- Closes the gear case of a robot's right wheel arm and holds the outer ends of its shafts.
- Datum: the arm's pivot axis and the case's motor face; x toward the wheel axle, y down, z outward, mm.
- Case: its rim is at z 13, with a rebate 1 deep. The outline is a 26 high box from x -8, ending in a 29.2 circle round the axle at x 55.55. Screw bosses with 1.7 pilots are at (12, -15.2) and (66.5, -11).
- Gear pins, 2 across, at x 13.5, 27 and 40.5, end at z 16, 17 and 17. Their gears end at z 7.9, 10.9 and 16.1.
- Axle: 5 across, ends at z 17.5, in a bush 8 x 3 at z 13.6 to 16.6. The bush takes about 50 N at stall. The axle gear has a recess 14 across, with its floor at z 13.2.
- The arm swings in a fixed 6.4 slot at z 18.65 to 20.95, with about 11 N there.
- Elsewhere a drafted wall stands at z 18.8 by its foot and 18.5 by the arm's top.
- Dusty; 100,000 a year.

This lid is half of a bearing housing, so stiffness and a seat that doesn't creep matter most. Glass-filled nylon gives both, and moulding forms every seat in one shot.

The outer plate is 1.7 thick and ends at z 18, which leaves 0.5 to 0.8 to the wall. A lip 0.9 deep drops into the case's rebate and makes dust turn a corner. The bush is pressed into a 7.95 bore in a boss 11 across, which reaches into the axle gear's recess and stops 0.2 from its floor.

Bosses 4.6 across come down to 0.2 from the first two gears and guide their pins in 2.05 holes. The third gear runs to z 16.1 and leaves no room for a boss. Its pin has only 0.7 of plate, 0.4 of it chamfered, so the case must hold it. A standard pin may be 0.5 over length, and a hole that ended just where the pin should would then hold the lid off the rim. So the first hole runs on to z 16.6 and the other two to z 17.6, which leaves 0.4 of plate to keep the dust out.

The pivot is a 6 mm stub, 3 long and cored so that it doesn't sink. Two ears take 2.2 mm screws with heads 4.2 across. The head at (66.5, -11) would run 1 mm into the lid's raised body and couldn't seat, so a relief 4.8 across lets it down onto its ear. That alone would leave 0.5 of wall, so the wall is thickened inward to 1.1 there and still clears the axle gear, 22.7 across, by 0.7.

The part in build123d (millimetres):

```python
"""Right gear lid."""

from functools import cache
from math import atan2, degrees, hypot
from build123d import *

FINE = 0.6
SMALL_CLEAR = 2.5
SMALL_BOSS = 4.8
LEAD_IN = 0.4  # chamfer of bores and seats
PINION, SPUR, MODULE = 14, 40, 0.5
LAST_PINION, AXLE_TEETH, LAST_MODULE = 12, 31, 0.7
STAGE = MODULE * (PINION + SPUR) / 2
ARM = 3 * STAGE + LAST_MODULE * (LAST_PINION + AXLE_TEETH) / 2
FIRST_LEVEL = 2.1
LEVEL_STEP = 3
CASE_SPLIT = 13
CASE_W = 18
BUSH_LENGTH = 3
CASE_EARS = [(12, 15.2), (66.5, 11)]


def discs(d, *centres):
    with BuildSketch() as sketch:
        with Locations(*(centres or [(0, 0)])):
            Circle(d / 2)
    return sketch.sketch


def rect(x0, x1, y0, y1, r=0):
    with BuildSketch() as sketch:
        with Locations(((x0 + x1) / 2, (y0 + y1) / 2)):
            RectangleRounded(abs(x1 - x0), abs(y1 - y0), r) if r else Rectangle(abs(x1 - x0), abs(y1 - y0))
    return sketch.sketch


def bar(a, b, width):
    """A round-ended slot between the centres a and b."""
    with BuildSketch() as sketch:
        with Locations(((a[0] + b[0]) / 2, (a[1] + b[1]) / 2)):
            SlotCenterToCenter(hypot(b[0] - a[0], b[1] - a[1]), width, rotation=degrees(atan2(b[1] - a[1], b[0] - a[0])))
    return sketch.sketch


def prism(shape, start, end, taper=FINE, along="z"):
    """The sketch extruded from start to end, drafted so that it narrows toward the end. Along x it is drawn in (y, z), along y in (x, z)."""
    plane, sign = {"x": (Plane.YZ, 1), "y": (Plane.XZ, -1), "z": (Plane.XY, 1)}[along]
    base, way, solids = plane.offset(sign * start), plane.z_dir * sign * (end - start), []
    for face in shape.faces():
        solid = Solid.extrude(base * face, way)
        walls = [f for f in solid.faces() if abs(f.normal_at().dot(plane.z_dir)) < 0.5]
        solids.append(solid.draft(walls, Plane(base.origin, z_dir=way), taper) if taper else solid)
    return solids[0] if len(solids) == 1 else Compound(solids)


def pad(shape, start, end, taper=FINE, along="z"):
    add(prism(shape, start, end, taper, along))


def pocket(shape, start, end, taper=FINE, along="z"):
    add(prism(shape, start, end, taper, along), mode=Mode.SUBTRACT)


def lead_in(d, centres, mouth, way):
    """Chamfers on bores whose mouths lie at this height and that run on in the way +1 or -1."""
    pocket(discs(d + 2 * LEAD_IN, *centres), mouth, mouth + way * LEAD_IN, 45)


GEAR_PINS = [(k * STAGE, 0) for k in (1, 2, 3)]
PIN_FEET, PIN_LENGTH = (0, 1, 1), 16  # the pins are shut in between blind seats
PIN_ROOM = 0.6  # past a pin's end, as it may be 0.5 over length
LID_FACE, OUTER_BUSH = CASE_W - 1.7, CASE_SPLIT + 0.6


def arm_plan(by=0.0):
    return rect(-8 - by, ARM, -13 - by, 13 + by, 6 + by) + discs(29.2 + 2 * by, (ARM, 0))


def eared(plan, ears, inward, d=SMALL_BOSS + 0.4):
    for ear, toward in zip(ears, inward):
        plan = plan + bar(ear, toward, d)
    return plan


def case_ear_plan(by=0.0):
    return eared(arm_plan(by), CASE_EARS, [(12, 10), (62, 6.5)], SMALL_BOSS + 0.4 + 2 * by)


@cache
def make_left_gear_lid():
    with BuildPart() as part:
        pad(arm_plan(-0.14), CASE_SPLIT, CASE_W)
        pad(case_ear_plan(-0.14), CASE_SPLIT, CASE_SPLIT + 1.6, 0)
        pad(arm_plan(-1), CASE_SPLIT, CASE_SPLIT - 0.9, 0)
        pad(discs(6), CASE_W, CASE_W + 3, 0)  # the arm's outer journal
        pocket(arm_plan(-1.9), CASE_SPLIT - 0.9, LID_FACE)
        add(prism(discs(7, CASE_EARS[1]), LID_FACE, CASE_SPLIT) & prism(arm_plan(-1.4), LID_FACE, CASE_SPLIT, 0))  # thickens the wall behind the second screw's head
        pocket(discs(2.6), LID_FACE, CASE_W + 1.4, 0)
        for k in (0, 1):
            pad(discs(4.6, GEAR_PINS[k]), LID_FACE, FIRST_LEVEL + (k + 2) * LEVEL_STEP)
        pad(discs(11, (ARM, 0)), LID_FACE, CASE_SPLIT + 0.4, 0)
        pocket(discs(7.95, (ARM, 0)), CASE_SPLIT, OUTER_BUSH + BUSH_LENGTH, 0)
        pocket(discs(6, (ARM, 0)), CASE_SPLIT, CASE_W, 0)
        for pin, foot in zip(GEAR_PINS, PIN_FEET):
            pocket(discs(2.05, pin), 0, foot + PIN_LENGTH + PIN_ROOM, 0)
        lead_in(7.95, [(ARM, 0)], CASE_SPLIT + 0.4, 1)
        for k, pin in enumerate(GEAR_PINS):
            lead_in(2.05, [pin], FIRST_LEVEL + (k + 2) * LEVEL_STEP if k < 2 else LID_FACE, 1)
        pocket(discs(SMALL_CLEAR, *CASE_EARS), CASE_SPLIT, CASE_W, 0)
        pocket(discs(SMALL_BOSS, CASE_EARS[1]), CASE_W, CASE_SPLIT + 1.6)  # lets the second screw's head down onto its ear
    return part.part


shape = make_left_gear_lid()
about = Plane.XZ

with BuildPart() as part:
    add(shape)
    mirror(about=about, mode=Mode.REPLACE)

result = part.part
```
